- Joins a laser welding head to the spacer on a robot's tool flange, and holds the focus in place when the head is taken off and refitted.
- Datum: flange axis; u sideways, v up, in mm.
- Spacer behind: 124 wide, 104 high, bore 70. Four M8 screws pass through it at u ±51, v ±29.5, driven from the head's side. Two 6 mm dowels stand on an 84 circle, at 30° and 210°.
- Head in front: 80 wide; its upper and lower modules come apart, and it meets the plate from v −100 upward. M6 threads at u ±28, v 44 (upper module) and v −80 (lower). One 6 mm dowel in each, at u 0, v 44 and v −80.
- Spacer face to head face: 12 mm.
- The head weighs about 8 kg and is swung at 320°/s.
- 400 a year; spatter and fume.

Two screw patterns have to cross in one 12 mm plate without meeting. I mill it from 6061 plate and anodise it.

The M6 screws go in from behind, and the upper two would lie under the spacer. All four heads are therefore sunk in 11 mm counterbores, 6.5 mm deep, with 5.5 mm of metal left under them. Plate and head are joined first, on the bench.

The M8 screws then go in from the front. At 51 mm off centre, their 13 mm heads clear the side of the 80 mm head by 4.5 mm. That is why the plate is 124 mm wide, like the spacer.

It is 162 mm high, from v −100 to 62, so that it backs the lower module down to its end and ties both modules together. Four reamed holes of 6.02 mm take the dowels: two set the plate on the spacer, and two set the head, one in each module, so the focus comes back to its place. They are reamed to size after anodising: a coat of 10 µm would narrow them to about 6.01 mm, and a 6 m6 dowel may measure 6.012.

The model, in build123d:

```python
"""Head plate."""

import math
from types import SimpleNamespace as Sizes
from build123d import *

def polar(r, degrees):
    return r * math.cos(math.radians(degrees)), r * math.sin(math.radians(degrees))


def ring(diameter, count, start=0):
    return [polar(diameter / 2, start + 360 * k / count) for k in range(count)]


def corners(long, wide, u=0, v=0):
    return [(u + a * long / 2, v + b * wide / 2) for a, b in ((1, 1), (-1, 1), (-1, -1), (1, -1))]


CLEARANCE = {3: 3.4, 4: 4.5, 5: 5.5, 6: 6.6, 8: 9, 10: 11, 12: 13.5, 16: 17.5, 20: 22}
DRILL_POINT = 140
LEAD_IN, RAMP = 0.5, 30  # a seat that an O-ring enters has a ramp of so many degrees
SLIP = 0.04
HEAD_PLATE = 12
SPACER_SCREWS, HEAD_SCREWS = corners(102, 59), corners(56, 124, 0, -18)
SPACER_DOWELS, HEAD_DOWELS = ring(84, 2, 30), [(0, 44), (0, -80)]
WAYS = {"+X": (1, 0, 0), "-X": (-1, 0, 0), "+Y": (0, 1, 0), "-Y": (0, -1, 0), "+Z": (0, 0, 1), "-Z": (0, 0, -1)}


def facing(way, x=0, y=0, z=0):
    """The plane through a point that looks that way; its first axis is X, or Y if it looks along X."""
    return Plane((x, y, z), x_dir=WAYS["+Y" if "X" in way else "+X"], z_dir=WAYS[way])


def chain(arcs):
    """The face inside a round of corners, each one point or the three points of an arc."""
    edges = []
    for this, following in zip(arcs, arcs[1:] + arcs[:1]):
        if len(this) == 3:
            edges.append(Edge.make_three_point_arc(*this))
        if (this[-1] - following[0]).length > 1e-6:
            edges.append(Edge.make_line(this[-1], following[0]))
    return Face(Wire(edges))


def outline(points):
    """The face inside corners (u, v), or (u, v, radius) where they are rounded."""
    arcs = []
    for k, point in enumerate(points):
        here = Vector(*point[:2])
        if len(point) == 2 or not point[2]:
            arcs.append([here])
            continue
        back, on = ((Vector(*points[i % len(points)][:2]) - here).normalized() for i in (k - 1, k + 1))
        half = math.acos(back.dot(on)) / 2
        leg, bulge = point[2] / math.tan(half), point[2] / math.sin(half) - point[2]
        arcs.append([here + back * leg, here + (back + on).normalized() * bulge, here + on * leg])
    return chain(arcs)


def oblong(long, wide, radius=0, u=0, v=0):
    return outline([(*corner, radius) for corner in corners(long, wide, u, v)])


def raised(face, plane, high, mode=Mode.ADD):
    extrude(plane * face, abs(high), dir=plane.z_dir * math.copysign(1, high), mode=mode)


def cut_of(kind, plane, depth, spots=((0, 0),), **sizes):
    return Sizes(kind=kind, plane=plane, depth=depth, spots=list(spots), **sizes)


def drilled(plane, spots, d, depth, reamed=False):
    return cut_of("ream" if reamed else "drill", plane, depth, spots, d=d, drill=round(d - 0.2, 1) if reamed else d, drill_depth=depth + reamed)


def seat(plane, d, depth, spots=((0, 0),), fit=False, cored=0, above=0, ramp=0):
    """A round recess with a flat floor. A fit has a lead-in, or a ramp so wide for an O-ring; cored is the hole that is there before; above is the stock over the plane."""
    return cut_of("seat", plane, depth, spots, d=d, fit=fit, cored=cored, above=above, lead=ramp or LEAD_IN, slope=RAMP if ramp else 45)


def machined(cuts):
    """Takes the holes, seats, flats and pockets out of the piece."""
    for cut in cuts:
        if cut.kind in ("face", "pocket"):
            tool = Solid.extrude(Pos(0, 0, -cut.depth) * cut.face, (0, 0, cut.depth + cut.above))
            count = getattr(cut, "repeat", 1)
            add([cut.plane.location * Rot(0, 0, 360 * k / count) * tool for k in range(count)], mode=Mode.SUBTRACT)
            continue
        r = cut.d / 2
        if cut.kind == "seat":
            mouth = [(r, -cut.lead / math.tan(math.radians(cut.slope))), (r + cut.lead, 0)] if cut.fit else [(r, cut.above)]
            profile = [(0, -cut.depth), (r, -cut.depth), *mouth, (0, mouth[-1][1])]
        else:
            core = cut.drill / 2
            tip = cut.drill_depth + core / math.tan(math.radians(getattr(cut, "point", DRILL_POINT) / 2))
            step = [(core, -cut.depth), (r, -cut.depth)] if core < r else []
            profile = [(0, -tip), (core, -cut.drill_depth), *step, (r, 0), (0, 0)]
        tool = Solid.revolve(Plane.XZ * outline(profile), 360, Axis.Z)
        add([cut.plane.location * Pos(*spot) * tool for spot in cut.spots], mode=Mode.SUBTRACT)


def slab(face, thick, cuts):
    return Sizes(face=face, thick=thick, cuts=cuts(Plane.XY.offset(thick), facing("-Z")))


HEAD_PLATE_SIZES = slab(oblong(124, 162, 4, 0, -19), HEAD_PLATE, lambda top, under: [
    drilled(top, SPACER_SCREWS, CLEARANCE[8], HEAD_PLATE + 1), drilled(top, HEAD_SCREWS, CLEARANCE[6], HEAD_PLATE + 1), seat(under, 11, 6.5, [(u, -v) for u, v in HEAD_SCREWS]),
    drilled(top, SPACER_DOWELS + HEAD_DOWELS, 6 + SLIP / 2, HEAD_PLATE + 1, reamed=True)])
sizes = HEAD_PLATE_SIZES

with BuildPart() as part:
    raised(sizes.face, Plane.XY, sizes.thick)
    machined(sizes.cuts)

result = part.part
```
